A tractor wheel's centre disc is held to its rim by six bolts. Design the bracket that ties one bolt to the rim.

Requirements:
1. It is fixed for good to the rim's inner wall, a steel cylinder of 336.4 mm radius and 5 mm thick, without piercing it. The cylinder is plain for 62 mm along the axle.
2. The bolt is 5/8 inch with a square neck, 15.9 mm nominal and 16.3 mm at most. It runs parallel to the axle at 308 mm radius, and must not turn while its nut is tightened to 300 N m, or drop out of place towards the rim.
3. The disc bolts flat against either end; nothing may stand proud there.
4. At the bolt: 17.3 kN circumferentially over bumps, or 11.5 kN reversing each turn plus 4.3 kN drive; 6 kN axially.
5. Mud, fertiliser and weather.
6. 18,000 a year, on a press of 125 tonnes.

A top hat bent from one strip does all of this: two feet on the rim, two legs beside the bolt, and a crown that closes the channel towards the axle. It is strip of S355MC, the cold-forming grade, which takes the tight bends, 6 mm thick and stamped in one die. The strip is 50 mm wide, so its rolled edges form the disc's two seats.

The channel is 18 mm, which passes the largest neck after painting and still stops it turning. Two bumps in each leg narrow it to 15.5 mm behind the shank, which keeps the bolt in the crown.

Each foot leans 5.9 degrees to suit the bore and has two projection welds, 25 mm apart. With nuggets of 11.2 mm, the 17.3 kN over bumps gives 17.3 / 4 = 4.3 kN of shear each, or 44 MPa. The bolt lies 26.4 mm inside the welds, and the feet's welds are 69.1 mm apart, so the same load also pulls one foot off the rim with 17.3 x 26.4 / 69.1 = 6.6 kN: 3.3 kN on each of its welds, or 34 MPa. The foot's bending pries at them besides, so the tests must cover the welds too. The projections are kept a strip's thickness from the bend.

The foot bends are the weak spot. They may pass yield locally under the full load, so strength and fatigue have to be tested.

The model, in CadQuery:

```python
"""Loop clamp. As it sits in the rim, or as stamped, with its weld projections still standing.

The origin is the middle of the crown's outer face, 291.5 mm from the axle; Z points out to the rim, Y runs along the axle.
"""

from math import cos, radians, sin, tan
import cadquery as cq

WALL = 5  # 4.5 at least after forming
SEAT_D = 766.8
SEAT_TAPER = 5
WELL_DEPTH = 42
BOLT_CIRCLE = 616  # 24 1/4 inch
STRIP, LOOP_SPAN = 6, 90
LOOP_L = 50  # loop and feet have one width, so that the feet don't stand proud of the disc's two seats
CHANNEL = 18  # the neck, 16.3 at most, passes the coat and can't turn
BOLT_AT = 16.5  # the bolt's axis from the crown: the corners of its neck seat in the bends
CROWN_BEND, FOOT_BEND = 5, 6
FOOT_LEAN = 5.9  # the feet lie square to the radius at their welds, and the toes stay just off the bore
DIMPLE_D, DIMPLE_H, DIMPLE_PITCH = 6, 1.25, 25  # a pit with a bump behind it; round, as wide as the strip is thick
LEG_DIMPLE_AT = 23  # from the crown: the bumps narrow the channel to 15.5 behind the shank, past the neck, and keep it in the crown
PROJECTION_D, PROJECTION_H, PROJECTION_TAPER = 12, 2.5, 45  # the feet's weld projections: heavy-gauge cones, for 6 on 5 mm
NUGGET_D, NUGGET_H = 11.2, 0.25  # the least nugget that each must give, 5 x the root of the wall
FOOT_PIT = 0.85  # the weld forges each projection back into its pit, and leaves a dimple this deep
SEAT_R = SEAT_D / 2
BORE_R = SEAT_R - WELL_DEPTH - WALL
CROWN_R = BOLT_CIRCLE / 2 - BOLT_AT
LEAN = radians(FOOT_LEAN)


def foot_seat():
    """The underside of a foot, at its two weld nuggets."""
    r = BORE_R - NUGGET_H
    return cq.Plane(
        origin=(r * sin(LEAN), 0, r * cos(LEAN) - CROWN_R),
        xDir=(cos(LEAN), 0, -sin(LEAN)),
        normal=(sin(LEAN), 0, cos(LEAN)),
    )


def loop_corners():
    """Half the loop's channel side as (across, height over the crown): middle, shoulder, heel and toe."""
    foot = foot_seat().origin
    heel, toe = [(x, foot.z - (x - foot.x) * tan(LEAN)) for x in (CHANNEL / 2, LOOP_SPAN / 2)]
    return (0, STRIP), (CHANNEL / 2, STRIP), heel, toe


welded = True

leg = cq.Plane(origin=(CHANNEL / 2, 0, LEG_DIMPLE_AT), xDir=(0, 0, 1), normal=(-1, 0, 0))
dimple, projection = (DIMPLE_D, DIMPLE_H, 0), (PROJECTION_D, PROJECTION_H, PROJECTION_TAPER)
foot_forms = ((NUGGET_D, NUGGET_H, 0), (DIMPLE_D, FOOT_PIT, 0)) if welded else (projection, projection)

# half the loop, with sharp corners
middle, shoulder, heel, toe = loop_corners()
toe_back = (toe[0] - STRIP * sin(LEAN), toe[1] - STRIP * cos(LEAN))
heel_back = (heel[0] + STRIP, heel[1] - STRIP * tan(LEAN) - STRIP / cos(LEAN))
shoulder_back = (shoulder[0] + STRIP, 0)
loop = (
    cq.Workplane("XZ")
    .polyline([middle, shoulder, heel, toe, toe_back, heel_back, shoulder_back, (0, 0)])
    .close()
    .extrude(LOOP_L / 2, both=True)
)

# the bends, inside and outside
for (x, z), radius in (
    (shoulder, CROWN_BEND),
    (shoulder_back, CROWN_BEND + STRIP),
    (heel, FOOT_BEND + STRIP),
    (heel_back, FOOT_BEND),
):
    loop = loop.edges(cq.selectors.NearestToPointSelector((x, 0, z))).fillet(radius)

# bumps on the channel side, pits behind them
dimple_points = [(0, -DIMPLE_PITCH / 2), (0, DIMPLE_PITCH / 2)]
for face, (bump, pit) in ((foot_seat(), foot_forms), (leg, (dimple, dimple))):
    d, height, taper = bump
    loop = loop.union(
        cq.Workplane(face).pushPoints(dimple_points).circle(d / 2).extrude(height, taper=taper)
    )
    d, height, taper = pit
    loop = loop.cut(
        cq.Workplane(face)
        .workplane(offset=-STRIP)
        .pushPoints(dimple_points)
        .circle(d / 2)
        .extrude(height, taper=taper)
    )

result = loop.mirror("YZ", union=True)
```
